- Closes the control box of an outdoor electric carrier, to IP55.
- Datum: the box's centre, seen from above. The box is folded from 1.5 mm steel sheet, 326 × 264 mm outside.
- On its rim lies a foam gasket, 312 × 250 mm outside and 10 mm wide, with an 18 mm disc round each screw, squeezed from 3 to 2 mm.
- Four M4 screws on 304 × 242 mm, with nylon washers above and 2 mm spacer rings below, pull the lid down.
- Four upright stiffening strips, 18 mm high, will be welded under it as a frame of 274 × 212 mm, inside the gasket.
- Fitters take it off with hand tools.
- Rain, mud, hosing down. 80 a year.

With only four screws on a 304 × 242 mm pattern, the foam would lift a bare sheet between them. The welded strips take care of that, so the lid itself can stay flat, without folded edges. At 80 a year it is then one laser-cut blank and no bending.

I use DC01, 1.5 mm, the sheet that the box is made from. It takes the strips' short weld stitches and gives the gasket a flat face. The outline equals the box's, 326 × 264 mm. It therefore covers the gasket by 7 mm along the edges and 2 mm at the screws, so a hose doesn't hit the foam from above, and nothing sticks out to catch on. Corners are rounded to 3 mm for the fitters' hands.

The four holes are 4.5 mm, which gives the M4 screws a little play; the nylon washers cover them. Powder coating follows the welding.

CAD program (FreeCAD, mm):

```python
"""Box lid."""

import FreeCAD as App
import Part
from FreeCAD import Vector

SIDES = (-1, 1)  # either side of the centre
CORNERS = [(a, b) for a in SIDES for b in SIDES]
SHEET = 1.5
CLEAR = {3: 3.4, 4: 4.5, 6: 6.6, 8: 9, 10: 11, 12: 13.5, 20: 22}  # ISO 273 medium
BOX_W = 326
BOX_L = 264
LID_SCREWS = (304, 242)


def grid(spacing, at=(0, 0)):
    """The corners of a hole pattern; two holes where one spacing is zero."""
    return sorted({(at[0] + a * spacing[0] / 2, at[1] + b * spacing[1] / 2) for a, b in CORNERS})


w = BOX_W
h = BOX_L
thickness = SHEET
corner = 3
holes = [(CLEAR[4], grid(LID_SCREWS))]

plate = Part.makeBox(w, h, thickness, Vector(-w / 2, -h / 2, 0))
if corner:
    upright = [e for e in plate.Edges if e.BoundBox.ZLength > thickness / 2]
    plate = plate.makeFillet(corner, upright)

drills = [
    Part.makeCylinder(d / 2, thickness + 2, Vector(x, y, -1))
    for d, places in holes
    for x, y in places
]

result = plate.cut(drills)
Part.show(result)
```
